In the round base of a robot, two cable bundles lie in a loose flat spiral, which winds and unwinds as the robot turns. They need a smooth floor to slide on.

- The floor beneath is a flat, painted steel plate.
- The wall round it is a circle of 392 mm diameter.
- Three solid feet reach inwards from the wall, at 0°, 120° and 240°. Each is 84 mm wide, with corners rounded to 26 mm, and its inner face is 176 mm from the centre. The feet end 1 mm above the plate, which lies under a gasket.
- The robot turns 180° each way, all day. The cables' sheaths must not wear through.
- The load is only the weight of the cables.
- The room is dry and closed. The part goes in together with the plate, from below.
- Turning with the cables is not allowed. 100 a year.

Painted steel would wear the sheaths and lose its paint, so I cover it with a sheet of acetal, which is slippery without grease. With only cables on it, 2 mm is enough, and a laser cuts it from flat sheet.

A round disc would have to stay inside the feet, and a loose turn that swings out towards the wall would run off its edge. I give it three lobes of 152 mm radius instead, centred 42 mm out at 60°, 180° and 300°. They reach 194 mm, within 2 mm of the wall. Towards the feet the outline is flat, 173 mm from the centre and 3 mm clear of them.

The same shape holds it in place: the lobes stand between the feet, so the disc can't shift far, and the cables can turn it only about 6° each way before the lobes meet the feet. The feet catch just the upper 1 mm of its edge, so the 2 mm are also what keeps it from slipping under them. It needs no screws, whose heads would catch the sheaths.

Those 6° are still a miss, as no turning with the cables is allowed. So the disc must also be stuck to the plate, centred and with its flats towards the feet, with double-sided tape of a kind that holds on acetal. The tape has only the drag of the cables to bear.

The part in FreeCAD (millimetres):

```python
"""Glide disc."""

import math
import FreeCAD as App
import Part
from FreeCAD import Vector

GLIDE_T = 2


def polar(radius, angle, centre=(0, 0)):
    return centre[0] + radius * math.cos(math.radians(angle)), centre[1] + radius * math.sin(math.radians(angle))


def ring(circle, count, first=0, centre=(0, 0)):
    return [polar(circle / 2, first + 360 * k / count, centre) for k in range(count)]


def outline(circles):
    """The face that wraps a ring of equal circles, the first arc starting at angle 0, with tangent lines."""
    step = 360 / len(circles)
    edges = []
    for k, (a, b) in enumerate(zip(circles, circles[1:] + circles[:1])):
        start, middle, end = [Vector(*polar(a[2], (k + share) * step, a), 0) for share in (0, 0.5, 1)]
        following = Vector(*polar(b[2], (k + 1) * step, b), 0)
        edges.append(Part.Arc(start, middle, end).toShape())
        edges.append(Part.LineSegment(end, following).toShape())
    return Part.Face(Part.Wire(edges))


GLIDE_DISC_OUTLINE = [(*spot, 152) for spot in ring(84, 3, 60)]  # its lobes lie between the feet

result = outline(GLIDE_DISC_OUTLINE).extrude(Vector(0, 0, GLIDE_T))
Part.show(result)
```
